A travelling welding portal leads its cables upward through a square steel duct, 120 mm outside, 110 mm inside and 3.6 m tall. This part joins the duct's lower end to the steel deck it stands on. Centred on the duct's axis, the deck has four M10 threads on a 150 mm square and a 90 mm cable hole. Duct and cables weigh about 100 kg. The duct's top is bolted under a walkway, which holds it and also rests on it: the duct props the outer side of a stretch 0.55 m long and 0.9 m wide, between two ribs. The portal brakes at up to 3.7 m/s². It works indoors in grinding dust; 20 are needed a year.

The load is small: 100 kg at 3.7 m/s² gives 370 N, shared with the duct's upper end. People on the walkway press straight down: even two of 100 kg each, right over the duct, are 2 kN, or about 0.9 N/mm² under the duct's 2,200 mm² of wall, and the plate lies flat on the deck there. Access and welding therefore settle the shape. A 180 mm square of 12 mm S235 plate is laser cut with all its holes, so no tool is needed for 20 a year.

The plate stands 30 mm out from the duct on every side, which leaves room for the weld all round. Four 11 mm holes match the deck's threads. They sit at the corners, where a bolt head keeps about 16 mm from the duct's rounded edge and a spanner gets in.

The 90 mm opening repeats the deck's cable hole and lies inside the duct's 110 mm bore. Tumbling takes the sharp edge off it before cables are pulled through. The outer corners have a 5 mm radius. Paint keeps off rust.

CAD program (CadQuery, mm):

```python
"""Riser foot."""

import cadquery as cq

PLATE = 12
CLEAR = {3: 3.4, 4: 4.5, 5: 5.5, 6: 6.6, 8: 9, 10: 11, 12: 13.5, 16: 17.5, 20: 22}
CABLE_WAY = 90
RISER_FLANGE = 180
RISER_BOLTS = 150

result = (
    cq.Workplane("XY")
    .rect(RISER_FLANGE, RISER_FLANGE)
    .extrude(PLATE)
    .edges("|Z")
    .fillet(5)
    .faces(">Z")
    .workplane(origin=(0, 0, PLATE))
    .rarray(RISER_BOLTS, RISER_BOLTS, 2, 2)
    .hole(CLEAR[10])
    .faces(">Z")
    .workplane(origin=(0, 0, PLATE))
    .hole(CABLE_WAY)
)
```
